This is the face half of a toy robot's box head; 200,000 are needed a year. Measure from the head's centre, y up, z forward. The rear half meets it at z 0 with a 106 × 81 mm outline, corners R8.5, and a lip 1.2 high whose outside lies 0.85 inside that outline. Its four ST2.2 × 8 screws seat at z 18.5, at (±36, 29.5) and (±42.3, -30), in 4.5 mm sockets that run from z 20 to 21. The body, 76.2 wide and reaching z 31.2, rises through the floor; its flanges, 81 wide and 1.6 thick at y -37.65, run forward to z 22 and must be held down. Ear hubs of 21.4 mm turn on the x axis at y 2, half in each shell. A clear lens has its plate's front at z 30.8 and four screws at (±22, 24) and (±22, -12). Its eyes, 22 × 26 R9 at (±22, 7), and mouth, 32 × 7 at (0, -20), have these sizes at the plate, narrow by 1° a side and come flush at z 39.5. The toy falls 850 mm onto its face.

The shell has to take knocks and look good from outside, so it is moulded in ABS with 1.6 mm walls, 1° of draft and a 2 mm radius round the face. It pulls forward. Neck opening and ear bores run across the pull: a slide forms the neck, and the half bores lie open at the seam.

The rim is stepped 0.8 mm in and 1.3 deep to take the rear half's lip. Half bores of 21.6 mm give the ears 0.2 mm of running play. Two hooks stand from the face's wall nearly to the seam and reach 1.6 mm inward over the body's flanges, so the head needs no screws into the body.

The four main posts are 4.4 mm at their tips and end in the rear sockets at z 20. Their 1.8 mm pilots run on into the face's wall, to 1.2 mm from its surface, so that the post's root isn't a thick lump that sinks. Four short posts carry the lens. The openings for eyes and mouth are 0.1 mm larger all round than these are at the plate; the lens's draft widens the gap to 0.22 mm at the wall's inside and 0.25 mm at the face's surface.

The part in CadQuery (millimetres):

```python
"""Head front."""

from math import radians, tan
import cadquery as cq

LEFT, RIGHT = 1, -1
SIDES = (LEFT, RIGHT)
WALL = 1.6
DRAFT, RIB_DRAFT, PIN_DRAFT = 1, 0.5, 0.6
SEAM = 0.3
ROOT_R = 0.4
LEAD_IN, END_PLAY = 0.3, 0.15
PLAY = 0.1
LIP_STEP, LIP_H = 0.8, 1.2
PILOT_D = 1.8
BOSS_D = 4.4
HEAD_Y = 127
HEAD_W, HEAD_H, HEAD_D, HEAD_R, HEAD_EDGE = 106, 81, 79, 8.5, 2
HEAD_IN = HEAD_D / 2 - WALL
HEAD_SCREWS = [(s * x, y) for x, y in ((36, 29.5), (42.3, -30)) for s in SIDES]
HEAD_JOINT, BOSS_FLOOR = 20, 1.2  # where the wells meet the posts, which are cored into the face's wall
EYE_X, EYE_Y, EYE_W, EYE_H, EYE_R = 22, 7, 22, 26, 9
MOUTH_Y, MOUTH_W, MOUTH_H = -20, 32, 7
LENS_Z = 30.8
LENS_SCREWS = [(s * EYE_X, y) for y in (24, -12) for s in SIDES]
EAR_Y = 2
EAR_BORE = 21.6
TORSO_D = 62.4
RAIL_X = 40.5
RAIL_Y = 89.35
HOOK_T, HOOK_REACH = 1.7, 1.6
NECK_W = 77.1


def rounded(w, h, r):
    return cq.Sketch().rect(w, h).vertices().fillet(r)


def inset(d):
    return rounded(HEAD_W - 2 * d, HEAD_H - 2 * d, HEAD_R - d)


def flared(d, length):
    return d + 2 * abs(length) * tan(radians(RIB_DRAFT))


def turned(*points):
    return cq.Workplane("XZ").polyline(points).close().revolve(360, (0, 0), (0, 1))


def screw_bosses(body, places, tip, floor):
    """Drafted bosses that stand on the face's wall, each with a cored pilot hole and its lead-in."""
    post = turned((0, tip), (BOSS_D / 2, tip), (flared(BOSS_D, HEAD_IN - tip) / 2, HEAD_IN), (0, HEAD_IN))
    neck = tip + LEAD_IN
    end_r = PILOT_D / 2 - (floor - neck) * tan(radians(PIN_DRAFT))
    pilot = turned((0, tip), (PILOT_D / 2 + LEAD_IN, tip), (PILOT_D / 2, neck), (end_r, floor), (0, floor))
    for x, y in places:
        body = body.union(post.translate((x, y, 0))).cut(pilot.translate((x, y, 0)))
    return body


def hook_rib(w, h, x, y):
    """A rib from the face's wall down towards the rim, narrowing by the draft."""
    root, tip = HEAD_IN + 0.2, LIP_H + 1
    return (
        cq.Workplane("XY")
        .center(x, y)
        .rect(w, h)
        .extrude(root - tip, taper=RIB_DRAFT)
        .mirror("XY")
        .translate((0, 0, root))
    )


# Half the head, with a lapped rim, half of each ear's bearing, and hooks over the torso's flanges
shell = (
    cq.Workplane("XY")
    .placeSketch(inset(0))
    .extrude(HEAD_D / 2, taper=DRAFT)
    .faces(">Z").edges().fillet(HEAD_EDGE)
    .faces("<Z").edges().chamfer(SEAM)
)
lap = cq.Workplane("XY").placeSketch(inset(LIP_STEP)).extrude(LIP_H + PLAY)
cavity = (
    cq.Workplane("XY")
    .placeSketch(inset(WALL))
    .extrude(HEAD_IN, taper=DRAFT)
    .faces(">Z").edges().fillet(0.6)
)
neck_opening = (
    cq.Workplane("XY")
    .center(0, -HEAD_H / 2)
    .rect(NECK_W, 10)
    .extrude(TORSO_D / 2 + END_PLAY, taper=RIB_DRAFT)
)
ear_bores = (
    cq.Workplane("YZ", origin=(0, EAR_Y, 0))
    .circle(EAR_BORE / 2)
    .extrude(HEAD_W / 2 + 1, both=True)
)
shell = shell.cut(lap).cut(cavity).cut(neck_opening).cut(ear_bores)

low, high = -HEAD_H / 2 + WALL - 0.3, RAIL_Y - HEAD_Y + WALL / 2 - 0.05 + HOOK_T
for s in SIDES:
    shell = shell.union(hook_rib(HOOK_T, high - low, s * (RAIL_X + HOOK_T / 2), (high + low) / 2))
    shell = shell.union(
        hook_rib(HOOK_T + HOOK_REACH, HOOK_T, s * (RAIL_X + (HOOK_T - HOOK_REACH) / 2), high - HOOK_T / 2)
    )
shell = (
    shell.edges()
    .filter(
        lambda e: e.Length() > 10
        and abs(abs(e.Center().x) - RAIL_X - HOOK_T) < 0.45
        and e.Center().y < RAIL_Y - HEAD_Y
        and e.BoundingBox().zlen > 10
    )
    .fillet(ROOT_R)
)

shell = screw_bosses(shell, HEAD_SCREWS, HEAD_JOINT, HEAD_D / 2 - BOSS_FLOOR)
shell = screw_bosses(shell, LENS_SCREWS, LENS_Z, HEAD_IN)

eye = rounded(EYE_W + 2 * PLAY, EYE_H + 2 * PLAY, EYE_R + PLAY)
mouth = rounded(MOUTH_W + 2 * PLAY, MOUTH_H + 2 * PLAY, MOUTH_H / 2 - 0.5 + PLAY)
for outline, x, y in ((eye, EYE_X, EYE_Y), (eye, -EYE_X, EYE_Y), (mouth, 0, MOUTH_Y)):
    shell = shell.cut(cq.Workplane("XY", origin=(x, y, HEAD_IN)).placeSketch(outline).extrude(WALL))

result = shell
```
